- Round gold ornament, set in rows along the straight 3 mm steel wires of a fireplace screen's sunburst. It should look like a full bead from the room.
- Pitch along the wire: 18.5 mm, with a visible gap between neighbours.
- Depths from the wire's front: the frame's face is 2.5 mm ahead, and nothing may stand proud of it. A mesh lies 3 mm behind and must not be touched.
- It must centre itself on the wire and be quick to join by machine.
- There are 518 on a screen that may weigh 5 kg in all, most of which the frames and wires need.
- It bears only its own weight, at up to 150 °C.
- 1,554,000 a year.

With 518 on a screen, weight and seconds decide. A solid 15.5 mm steel ball weighs 15 g, nearly 8 kg a screen. A domed cap of 0.6 mm sheet weighs about 1 g and shows the same round outline from the front.

The cap is 15.5 mm across, which leaves 3 mm between neighbours, and 3 mm high. Two saddles pressed into the rim let it sit 1 mm down over the wire, so the crown stands 2 mm ahead of the wire and 0.5 mm inside the frame. The rim stays 2 mm off the mesh.

The saddles also centre the cap and give the resistance weld its seat; between them the wire runs free under the dome.

At 1.5 million a year a die pays. DC01 is blanked and domed in one stroke, then tumbled.

The model, in OpenSCAD:

```openscad
// Bead. A pressed cap, its rim on z = 0.

$fn = 96;

RAY_D = 3;
BEAD_D = 15.5;
BEAD_H = 3; // domed toward the room
BEAD_T = 0.6;
BEAD_RISE = BEAD_H - BEAD_T / 2; // above its blunt edge
BEAD_R = (pow(BEAD_D / 2, 2) + pow(BEAD_RISE, 2)) / (2 * BEAD_RISE);
SADDLE = 1; // the ray lies this deep in two saddles pressed into a bead's rim
eps = 0.01;

// The cap of a sphere that rises above the rim.
module dome(r) {
    rotate_extrude()
        intersection() {
            translate([0, BEAD_H - BEAD_R])
                circle(r = r, $fn = 192);
            translate([0, -eps])
                square(BEAD_D);
        }
}

// The hollow of a bead with the bed of its ray along x, grown by a wall.
module bead_form(wall) {
    translate([0, 0, SADDLE - RAY_D / 2])
        rotate([0, 90, 0])
            cylinder(r = RAY_D / 2 + wall, h = 2 * BEAD_D, center = true);
    dome(BEAD_R - BEAD_T + wall);
}

difference() {
    intersection() {
        cylinder(d = BEAD_D, h = BEAD_H + BEAD_T);
        bead_form(BEAD_T);
    }
    bead_form(0);
}
```
